A robot's end stops are steel tubes, 32.5 mm outside and 28 mm inside, open at the end that meets a metal face. We need a soft end for them, so that a slow touch makes no noise and leaves no mark; in a crash the tube itself folds, and the soft end may be lost. It has to stay on by itself in oil mist and may stand no more than 6 mm above the rim. An M6 button-head screw at the bottom of the tube, 60 or 87 mm down, must still be reachable with its 4 mm hexagon key. Yearly need: 3,600.

Oil mist points to nitrile rubber, and 3,600 a year justify a two-part mould. The shape is a round cap with a plug, so it needs neither screw nor glue.

The plug is 28.7 mm across in a 28 mm bore and 6 mm long. It is squeezed by about 2.5 %, which holds it, and its end tapers so that it can be started by hand. The cap is 5 mm thick and as wide as the tube, so the rim is covered all round and nothing sticks out to be caught.

An 8 mm hole runs through the middle. The hexagon key passes it, so the screw can be tightened with the cap in place. To take the screw out, the cap is pulled first. The hole widens slightly towards the top, which lets the core pin draw.

The part in FreeCAD (millimetres):

```python
"""Stop buffer."""

import FreeCAD as App
import Part
from FreeCAD import Vector

STRETCHED = 0.975  # the tube's bore, to the free size of the plug that it squeezes
A1_STOP_OUTSIDE, A1_STOP_BORE = 32.5, 28  # the sleeve's sizes
CAP_T = 5
CAP_PLUG = 6
CAP_HOLE = 8


def spin(corners):
    """Revolves a half section of (radius, height) about the Z axis."""
    points = [Vector(x, 0, z) for x, z in corners]
    face = Part.Face(Part.makePolygon(points + points[:1]))
    return face.revolve(Vector(0, 0, 0), Vector(0, 0, 1), 360)


def rubber_cap(outside, bore):
    """Its plug grips in the sleeve, and the key for the sleeve's screw passes through it."""
    r, plug, hole = outside / 2, bore / 2 / STRETCHED, CAP_HOLE / 2
    cap = spin([(hole, -CAP_PLUG), (plug - 0.8, -CAP_PLUG), (plug - 0.1, 1.5 - CAP_PLUG), (plug, 0), (r, 0), (r - 0.3, CAP_T), (hole + 0.4, CAP_T)])
    rim = [
        e for e in cap.Edges
        if isinstance(e.Curve, Part.Circle)
        and abs(e.Curve.Center.z - CAP_T) < 1e-4
        and abs(e.Curve.Radius - (r - 0.3)) < 1e-4
    ]
    return cap.makeFillet(2, rim)


result = rubber_cap(A1_STOP_OUTSIDE, A1_STOP_BORE)
Part.show(result)
```
